Design the right-hand wall, seen from the rear, of a rack-mounted generator, 450 mm deep. It joins the floor, covers and end panels, and lets cooling air in. Datum: its outer face, the case's rear (y) and the front panel's lower edge (z), in mm.

- Covers lie on it at z 3 and 146: M3 screws 12 in from the outer face, y 30, 160, 290, 420.
- Floor: M4 at y 50, 220, 390, z 20; its lip reaches z 28.
- Rear panel: M3 at y 10, z 35 and 114.
- Front panel at y 450: M4 studs 12 in, z 35, 74.5, 114.
- Outside rail, z 67 to 87: M4 at z 79, y 10 (thread in the rear panel), 200 and 390. It carries up to 110 N.
- At least 4,000 mm² of air openings between y 200 and 440; none may pass a 12 mm finger.
- Earth current must cross every joint. 300 a year.

Both covers and the front panel are screwed on at right angles to this wall, so a channel with lips suits it: 17 mm at top and bottom for the covers, 22 mm at the front for the panel's studs. I punch it from 2 mm DC01 steel, fold it and paint it, masking the laps and nut seats so that metal touches metal.

Clinch nuts in the lips take the cover screws, and two more take the rail. The rail's rear screw passes through to the rear panel and ties three parts together.

The air holes lie in two bands, z 32 to 62 and 97 to 127, which leaves the rail and the floor's lip clear. Each band has 151 holes of 4.5 mm. Together they give 302 × 15.9 = 4,800 mm². The rows are staggered and leave webs of 2.6 mm, more than the sheet's thickness.

The part in FreeCAD (millimetres):

```python
"""Right frame."""

import FreeCAD as App
import Part
from FreeCAD import Vector
import math

PANEL_H = 149
MID = PANEL_H / 2
SIDE, LOW, HIGH = 215, 3, 146  # outer faces of the side frames
DEPTH = 450
FRAME_T = 2
LIP = 17
FRONT_LIP = 22
CLEAR = {2.5: 2.9, 3: 3.4, 4: 4.5, 5: 5.5}
SHANK = {3: 4.2, 4: 5.4}  # holes for clinch nuts and standoffs
COVER_X = 203
COVER_YS = (30, 160, 290, 420)
LIP_SCREW_Y = 10
REAR_SIDE_SCREWS = [(LIP_SCREW_Y, z) for z in (35, 114)]
STUD_X, STUD_ZS = 203, (35, MID, 114)
RAIL_Z = 67
RAIL_HOLE = 12
RAIL_SCREWS = [(y, RAIL_Z + RAIL_HOLE) for y in (10, 200, 390)]
VENT_D = 4.5
VENT_PITCH = 10
VENT_ROWS = 7
SIDE_VENT_ZS, SIDE_VENT_COLUMNS = (32, 97), 22
SINK_VENT_Y = 325
TRAY_SCREWS = [(y, 20) for y in (50, 220, 390)]
X, Y, Z = Vector(1, 0, 0), Vector(0, 1, 0), Vector(0, 0, 1)
XY = App.Rotation()
YZ = App.Rotation(Vector(1, 1, 1), 120)  # normal +x
XZ = App.Rotation(X, 90)  # normal -y


def vent_holes(middle, low, columns):
    first = middle - (columns - 1) * VENT_PITCH / 2
    return [(first + (i + j % 2 / 2) * VENT_PITCH, low + j * VENT_PITCH / 2) for j in range(VENT_ROWS) for i in range(columns - j % 2)]


def block(x, y, z):
    """A box between the limits on each axis."""
    return Part.makeBox(*(abs(b - a) for a, b in (x, y, z)), Vector(min(x), min(y), min(z)))


def holes(d, span, points, plane=XY):
    """Cylinders between two heights over a plane."""
    low, height = min(span), max(span) - min(span)
    normal = plane.multVec(Z)
    return [Part.makeCylinder(d / 2, height, plane.multVec(Vector(a, b, low)), normal) for a, b in points]


def flange(corner, out, up, length, height, t):
    """A square bend and its leg. corner: the middle of the outer edge, as if sharp; out: the way the flat ran."""
    normal = out.cross(up)
    start = Vector(*corner) - normal * (length / 2)

    def point(a, b):
        return start + out * a + up * b

    def bend(r):
        """The quarter circle from the flat to the leg."""
        m = r * math.sqrt(0.5)
        return Part.Arc(point(-2 * t, 2 * t - r), point(-2 * t + m, 2 * t - m), point(-2 * t + r, 2 * t)).toShape()

    section = Part.Wire([
        bend(2 * t),
        Part.makeLine(point(0, 2 * t), point(0, height)),
        Part.makeLine(point(0, height), point(-t, height)),
        Part.makeLine(point(-t, height), point(-t, 2 * t)),
        bend(t),
        Part.makeLine(point(-2 * t, t), point(-2 * t, 0)),
    ])
    return Part.Face(section).extrude(normal * length)


s = 1
top_lip = LIP
vent_y = SINK_VENT_Y

t = FRAME_T
length = DEPTH - 3 * t
frame = block((0, -s * t), (0, DEPTH - 2 * t), (LOW + 2 * t, HIGH - 2 * t))
frame = frame.multiFuse([
    flange((0, length / 2, HIGH), Z, X * -s, length, top_lip, t),
    flange((0, length / 2, LOW), Z * -1, X * -s, length, LIP, t),
    flange((0, DEPTH, MID), Y, X * -s, HIGH - LOW - 8 * t, FRONT_LIP, t),
]).removeSplitter()

cuts = holes(SHANK[3], (LOW, HIGH), [(s * (COVER_X - SIDE), y) for y in COVER_YS])
cuts += holes(SHANK[4], (-t, t), RAIL_SCREWS[1:], YZ)
cuts += holes(CLEAR[3], (-t, t), REAR_SIDE_SCREWS, YZ)
cuts += holes(CLEAR[4], (-t, t), TRAY_SCREWS + RAIL_SCREWS[:1], YZ)
cuts += holes(VENT_D, (-t, t), [p for z in SIDE_VENT_ZS for p in vent_holes(vent_y, z, SIDE_VENT_COLUMNS)], YZ)
cuts += holes(CLEAR[4], (-DEPTH, t - DEPTH), [(s * (STUD_X - SIDE), z) for z in STUD_ZS], XZ)

result = frame.cut(cuts)
Part.show(result)
```
